- A small ornament for each sloping cheek of a toy car's black roof tank; it should read as bright metal.
- Seat: a flat face, at least 10.1 mm wide, in a wall 1.2 mm thick.
- Two slots through that wall, 10 mm apart along the car, each 3.4 mm across the car and 2.1 mm along it.
- Free length of the face, from the slots' middles: 9.5 mm behind the rear slot and 12 mm ahead of the front one.
- The same piece must serve left and right.
- Handled by children; splashed with water; no other load.
- 400,000 a year, two to a car.

ABS takes a metallic coating well, so the trim is moulded and then coated copper, apart from the black tank. That avoids masking the larger piece.

The plate is 10 x 22 mm and 1 mm thick, which stays inside the flat face. Its edges slope by 15 degrees and its corners are rounded. Three cross ribs, 2 mm wide and 0.6 mm high, break up the reflection and sit 4 mm apart. Everything on the face widens toward the plate, so it leaves the cavity without slides.

Two pegs, 1.6 mm across and 10 mm apart, drop into the slots and locate the trim along the car while the cement sets. Across the car the slots leave them 0.8 mm each way, more than the face has to spare beside the plate, so a jig must centre the trim until then. The pegs are 1.2 mm long, as deep as the wall, so nothing stands out inside. The piece is symmetrical about its length, and one tool therefore supplies both cheeks. The pegs stand 5 mm either side of its middle, so a trim turned end for end sits in the same place. With pegs 3 and 7 mm from the middle it would also drop in, but sit 4 mm too far forward. The plate reaches 6 mm past each slot's middle, where the face has 9.5 mm at the rear and 12 mm at the front.

The part in FreeCAD (millimetres):

```python
"""Roof trim. Its underside lies on z = 0, with the origin in the plate's middle and y forward; the rear slot's peg is at y = -5."""

import math
import FreeCAD as App
import Part
from FreeCAD import Vector

FIN_PITCH = 4
TRIM_SIZE = (10, 22, 1)
TRIM_PEGS = (-5, 5)  # even about the middle: the trim fits either way round


def outline(x0, x1, y0, y1, z, r):
    """A rectangle with rounded corners, at height z."""
    up = Vector(0, 0, 1)
    return Part.Wire([
        Part.makeLine(Vector(x0 + r, y0, z), Vector(x1 - r, y0, z)),
        Part.makeCircle(r, Vector(x1 - r, y0 + r, z), up, 270, 360),
        Part.makeLine(Vector(x1, y0 + r, z), Vector(x1, y1 - r, z)),
        Part.makeCircle(r, Vector(x1 - r, y1 - r, z), up, 0, 90),
        Part.makeLine(Vector(x1 - r, y1, z), Vector(x0 + r, y1, z)),
        Part.makeCircle(r, Vector(x0 + r, y1 - r, z), up, 90, 180),
        Part.makeLine(Vector(x0, y1 - r, z), Vector(x0, y0 + r, z)),
        Part.makeCircle(r, Vector(x0 + r, y0 + r, z), up, 180, 270),
    ])


def block(x0, x1, y0, y1, z0, z1, r, draft):
    """A rib or pocket that narrows from z0 to z1."""
    inset = abs(z1 - z0) * math.tan(math.radians(draft))
    root = outline(x0, x1, y0, y1, z0, r)
    tip = outline(x0 + inset, x1 - inset, y0 + inset, y1 - inset, z1, r - inset)
    return Part.makeLoft([root, tip], True, True)


def post(x, y, d, root, tip, draft):
    """A round boss, d across at its tip, that widens toward its root."""
    length = abs(tip - root)
    return Part.makeCone(d / 2 + length * math.tan(math.radians(draft)), d / 2, length,
                         Vector(x, y, root), Vector(0, 0, tip - root))


width, length, thick = TRIM_SIZE
trim = block(-width / 2, width / 2, -length / 2, length / 2, 0, thick, 0.8, 15)
features = []
for y in (-FIN_PITCH, 0, FIN_PITCH):
    features.append(block(-width / 2 + 1.2, width / 2 - 1.2, y - 1, y + 1, thick, thick + 0.6, 0.8, 25))
for y in TRIM_PEGS:
    features.append(post(0, y, 1.6, 0, -1.2, 3))

result = trim.multiFuse(features).removeSplitter()
Part.show(result)
```
